Two identical gears form the middle of a toy's three-stage drive, so 600,000 are needed a year. Each takes 4:1 from a driving pinion and passes the motion on to a 40-tooth wheel for the next 4:1. All teeth are involute, module 0.3, 20 degrees; pinions have 10 teeth shifted by +0.35, wheels 40 shifted by -0.35, and axes are 7.5 mm apart. Along the axis, from the gear's back face, the driving pinion covers z -0.6 to 1.5, and the driven wheel lies within z 1.8 to 3.3. Case walls stand at z -0.23 and 3.45. The gear turns freely on a fixed steel pin, 1.0 across, in grease, at up to 2,000 rpm. With the toy's wheels held and the motor stalled, the last gear's small teeth push with 2.3 N over a width of 1.5. The mating end gears are acetal.

One shape serves both places, so one tool makes all 600,000 and the line can't mix them up. It is injection moulded in PA6, which is tough at the tooth root and runs well against acetal. Where the two gears meet each other, PA6 runs on PA6, and the grease has to carry that mesh.

The large wheel has 40 teeth and is 1.1 wide. The small one has 10 and runs from there to 3.3, so it covers the driven wheel, less whatever the end play takes. At stall its teeth see about 2.3 / (1.5 x 0.3 x 0.25) = 20 MPa, taking a form factor of 0.25.

The bore is 1.08 on the 1.0 pin and 3.3 long, which limits tilting. A ring-shaped groove in the back, 0.45 deep between radii 2.4 and 4.4, takes the moulding gate. The gate's scar then lies below the face and can't rub on the wall or a neighbour.

The model, in build123d:

```python
"""Compound gear."""

import math
from build123d import *

RUN = 0.08
SIDES = (1, -1)
MODULE, PINION_TEETH, WHEEL_TEETH, SHIFT, BACKLASH = 0.3, 10, 40, 0.35, 0.04
PINION_TOOTH, WHEEL_TOOTH = (1.0, 1.4), (1.15, 1.25)  # addendum, dedendum: the contact ratio is 1.45, and 1.25 with all play taken up
GEAR_W = 1.1
PINION_W = 2.2
GATE_WELL, GATE_WELL_DEEP = (2.4, 4.4), 0.45
GEAR_PIN_D = 1.0
LOW = (Align.CENTER, Align.CENTER, Align.MIN)
CUT = Mode.SUBTRACT
FAR = 40.0  # length of the bore's cutter, well past both faces


def polar(r, angle):
    return r * math.cos(math.radians(angle)), r * math.sin(math.radians(angle))


def teeth(count, shift, addendum, dedendum):
    """Involute spur teeth, 20 degrees, with one tooth on +x."""
    pressure, pitch = math.radians(20), MODULE * count / 2
    base, root, tip = pitch * math.cos(pressure), pitch + MODULE * (shift - dedendum), pitch + MODULE * (shift + addendum)
    involute = lambda a: math.tan(a) - a
    thick = MODULE * (math.pi / 2 + 2 * shift * math.tan(pressure)) - BACKLASH / 2
    half = lambda r: math.degrees(thick / 2 / pitch + involute(pressure) - involute(math.acos(min(base / r, 1))))
    foot = max(base, root)
    with BuildSketch() as outline:
        with BuildLine():
            for k in range(count):
                at = 360 * k / count
                for s in SIDES:
                    ThreePointArc(*[polar(r, at + s * half(r)) for r in (foot, (foot + tip) / 2, tip)])
                    if root < foot:
                        Line(polar(root, at + s * half(foot)), polar(foot, at + s * half(foot)))
                Line(polar(tip, at - half(tip)), polar(tip, at + half(tip)))
                Line(polar(root, at + half(foot)), polar(root, at + 360 / count - half(foot)))
        make_face()
    return outline.sketch


def gate_well():
    """A groove in a wheel's back, which keeps the gate's scar off its neighbours."""
    with BuildPart() as well:
        Cylinder(GATE_WELL[1], GATE_WELL_DEEP, align=LOW)
        Cylinder(GATE_WELL[0], GATE_WELL_DEEP, align=LOW, mode=CUT)
    return well.part


with BuildPart() as gear:
    extrude(teeth(WHEEL_TEETH, -SHIFT, *WHEEL_TOOTH), amount=GEAR_W, dir=(0, 0, 1))
    extrude(teeth(PINION_TEETH, SHIFT, *PINION_TOOTH), amount=GEAR_W + PINION_W, dir=(0, 0, 1))
    Cylinder((GEAR_PIN_D + RUN) / 2, FAR, mode=CUT)
    add(gate_well(), mode=CUT)

result = gear.part
```
